Two of these let a sealed camera ball pan between the arms of a fork, 600 a year, in water down to 10 m. Measured along the pan axis from the ball's middle: a gear hub with a 7 mm hexagon socket ends at 15.5 mm, an 8 x 12 x 3.5 mm ball bearing in the ball runs from 15.5 to 19, and the ball's 12 mm bore, which turns, runs on to 22. The fork's fixed 12 mm bore spans 22.5 to 26, followed by a wire channel 5 mm wide and, at 28.5, a flat seat 22 mm across with two M2 threads 17.2 mm apart. Eleven thin wires must pass from the ball into that channel, up to 0.5 N m goes through the hexagon, and the ball has to come out for repair.

For repair the trunnion must pull out sideways, so it is a slip fit with a screwed flange and not a press fit. I turn it from 303 stainless with all seats in one chucking, because bearing, seals and fork bore have to run true to each other.

From the inside out it has a milled 7 mm hexagon, an 8 mm journal, a land of 11.9 mm that clears the turning bore, and a seat of 11.98 mm in the fork. Each of the two larger diameters has a groove for a 10 x 1 mm O-ring, one for the turning joint and one for the fixed one.

A 5 mm bore carries the wires. It leaves 1 mm of wall at the hexagon's flats, where 0.5 N m gives only about 10 MPa. From 26 mm outward a 5.4 mm slot lets the wires turn into the channel. It runs square to the line of the two screws, so both flange halves stay held.

The model, in CadQuery:

```python
"""Trunnion. A slip fit held by two screws, so that the ball comes out for service. The wires leave it through the slot."""

from math import sqrt
import cadquery as cq

SLIP = 0.05
HEX_PLAY = 0.02
END_FLOAT = 0.1
CLEARANCE = {1.6: 1.8, 2: 2.2, 2.5: 2.7, 3: 3.2, 4: 5, 5: 5.5}
GLAND = {1: (1.4, 0.75), 1.5: (2, 1.15)}  # O-ring cord: width and depth of its groove
HEX = 7
WIRE_WAY = 5
SHELL_X = 22
CHEEK_FLOOR = 26
CHEEK_ROOM = 11
TRUNNION_D = 12
TRUNNION_END = 12
TRUNNION_HEX = 15.6
TRUNNION_FLANGE = 28.5
TRUNNION_FLANGE_T = 1.5


def groove(r, start, width, depth):
    return (r, start), (r - depth, start), (r - depth, start + width), (r, start + width)


def ring_groove(r, at, cord):
    width, depth = GLAND[cord]
    return groove(r, at - width / 2, width, depth)


PAN_SEAL_AT = 20.6
TRUNNION_SEAL_AT = 24.6
TRUNNION_SCREWS = [(0, s * 8.6) for s in (1, -1)]


def trunnion_blank():
    bore, seat, land, shoulder = WIRE_WAY / 2, (TRUNNION_D - HEX_PLAY) / 2, (TRUNNION_D - 2 * SLIP) / 2, 19 + END_FLOAT / 2
    rim, top = CHEEK_ROOM - 0.4, TRUNNION_FLANGE + TRUNNION_FLANGE_T
    profile = [
        (bore, TRUNNION_END + 0.2),
        (bore + 0.2, TRUNNION_END),
        (4 - 0.8, TRUNNION_END),
        (4, TRUNNION_END + 0.8),
        (4, shoulder),
        (4.6, shoulder),
        (4.6, 19.3),
        (land, 19.3),
        *ring_groove(land, PAN_SEAL_AT, 1),
        (land, SHELL_X + 0.2),
        (seat, SHELL_X + 0.5),
        *ring_groove(seat, TRUNNION_SEAL_AT, 1),
        (seat, TRUNNION_FLANGE),
        (rim, TRUNNION_FLANGE),
        (rim, top - 0.3),
        (rim - 0.3, top),
        (bore, top),
    ]
    return cq.Workplane("XZ").polyline(profile).close().revolve(360, (0, 0, 0), (0, 1, 0))


around_hex = cq.Workplane("XY").circle(TRUNNION_D / 2).polygon(6, 2 * HEX / sqrt(3)).extrude(TRUNNION_HEX)
wire_slot = (
    cq.Workplane("XY")
    .workplane(offset=CHEEK_FLOOR)
    .box(2 * CHEEK_ROOM, WIRE_WAY + 0.4, 10, centered=(True, True, False))
)
screw_holes = (
    cq.Workplane("XY")
    .workplane(offset=TRUNNION_FLANGE)
    .pushPoints(TRUNNION_SCREWS)
    .circle(CLEARANCE[2] / 2)
    .extrude(TRUNNION_FLANGE_T)
)

result = trunnion_blank().cut(around_hex).cut(wire_slot).cut(screw_holes)
```
